- Closes the base of a nitrogen spring and carries its charging valve. Heights are from the cylinder's base; nothing may stand below it.
- Cylinder bore: 15 mm up to 4.6 mm, then a 30° ramp to 14.4 mm.
- Held by a 1 mm wire ring of 15 mm mean diameter, centred at 2.8 mm and half sunk in the bore. The ring must not escape under pressure. Vented, the plug moves 1 mm in, so that the ring can be closed and picked out.
- Seals: O-ring 12 x 1.5 and back-up ring 12.1 x 14.4 x 0.8.
- M6 x 1 hole: a screw or adapter enters 5 mm. The valve's M6 thread lies from 7 to 12 mm; its 30° cone seats from 5 mm diameter at 16.5 mm; its O-ring seals in a 4.2 mm bore at 17.7 to 18.8 mm.
- A hollow rod, 8.2 mm inside, comes down to 10 mm.
- Peak 600 bar, 9.8 kN outward.
- 20,000 a year.

The ring decides the lower half. A round seat in the flange presses on the wire, and a 13.95 mm collar stands inside it with 0.025 mm to spare, so the loaded ring cannot close. Below the collar the plug narrows to 12.5 mm. That leaves a 1.25 mm gap to the bore, through which the wire passes once the plug is pushed in. A 30° cone on the flange meets the bore's ramp after 1 mm.

The O-ring's groove is 12.1 mm across, which squeezes the 1.5 mm cord to 1.15 mm, or 23%. It is 2.7 mm wide, to hold the back-up ring on the air side.

The valve needs more depth than the 9 mm plug has, so a 7.6 mm boss carries it up to 19.5 mm, inside the hollow rod. The thread runs to 15 mm, leaving 3 mm beyond the valve's thread.

It is turned from 42CrMo4 bar, tapped and blackened.

The part in OpenSCAD (millimetres):

```openscad
// Base plug.

$fn = 96;

EDGE = 0.2;  // broken edges
PLAY = 0.05;  // of the plug in its bore
LEAD = tan(30);  // slope of the lead-ins that seals pass
BORE_D = 15;
BORE_L = 4.6;
ORING_BORE = 14.4;
WIRE_D = 1;
RING_Z = 2.8;
SPIGOT_D = 12.5;
SPIGOT_Z = 0.2;
PORT_SINK_D = 7;
PORT_D = 6;  // ISO 261 M6, for the fixing screw or the charging adapter
PORT_PITCH = 1;
CORE_D = PORT_D - PORT_PITCH;
TAP_L = 15;
CORE_L = 16.5;
VALVE_BORE = 4.2;
FLANGE_D = BORE_D - PLAY;
PLUG_TRAVEL = 1;  // pushed in by so much, the plug frees the ring
COLLAR_D = FLANGE_D - WIRE_D;  // the collar stands inside the retaining ring and locks it
COLLAR_Z = RING_Z - EDGE;
PLUG_D = ORING_BORE - PLAY;
PLUG_L = 9;
BOSS_D = 7.6;
BOSS_TOP = 19.5;
BOSS_R = 0.6;
PLUG_GROOVE_D = 12.1;
PLUG_GROOVE_Z = 5.6;
PLUG_GROOVE_W = 2.7;
SPIGOT_L = COLLAR_Z - (COLLAR_D - SPIGOT_D) / 2;
FLANGE_CONE = [for (d = [FLANGE_D, PLUG_D]) [d / 2, BORE_L - PLUG_TRAVEL + (BORE_D - d) / 2 / LEAD]];

cone_end = CORE_L + (CORE_D - VALVE_BORE) / 2 / LEAD;
eps = 0.1;

// Points of an arc about centre c, from angle a to angle b
function arc(c, r, a, b, steps = 24) =
    [for (i = [0 : steps]) let (t = a + (b - a) * i / steps) c + r * [cos(t), sin(t)]];

module body_profile() {
    polygon(concat(
        [
            [0, SPIGOT_Z],
            [SPIGOT_D / 2 - EDGE, SPIGOT_Z],
            [SPIGOT_D / 2, SPIGOT_Z + EDGE],
            [SPIGOT_D / 2, SPIGOT_L],
            [COLLAR_D / 2, COLLAR_Z]
        ],
        arc([FLANGE_D / 2, RING_Z], WIRE_D / 2, 180, 90),  // seat of the retaining ring
        FLANGE_CONE,
        [
            [PLUG_D / 2, PLUG_L - EDGE],
            [PLUG_D / 2 - EDGE, PLUG_L]
        ],
        arc([BOSS_D / 2 + BOSS_R, PLUG_L + BOSS_R], BOSS_R, 270, 180),
        [
            [BOSS_D / 2, BOSS_TOP - EDGE],
            [BOSS_D / 2 - EDGE, BOSS_TOP],
            [0, BOSS_TOP]
        ]
    ));
}

// Port: thread, core hole, conical stop and the valve's seal bore
module port_profile() {
    polygon([
        [-eps, SPIGOT_Z - eps],
        [PORT_SINK_D / 2, SPIGOT_Z - eps],
        [PORT_SINK_D / 2, SPIGOT_Z],
        [PORT_D / 2, SPIGOT_Z + (PORT_SINK_D - PORT_D) / 2],
        [PORT_D / 2, TAP_L],
        [CORE_D / 2, TAP_L],
        [CORE_D / 2, CORE_L],
        [VALVE_BORE / 2, cone_end],
        [VALVE_BORE / 2, BOSS_TOP + eps],
        [-eps, BOSS_TOP + eps]
    ]);
}

rotate_extrude()
    difference() {
        body_profile();
        translate([PLUG_GROOVE_D / 2, PLUG_GROOVE_Z])
            square([(BORE_D - PLUG_GROOVE_D) / 2, PLUG_GROOVE_W]);
        port_profile();
    }
```
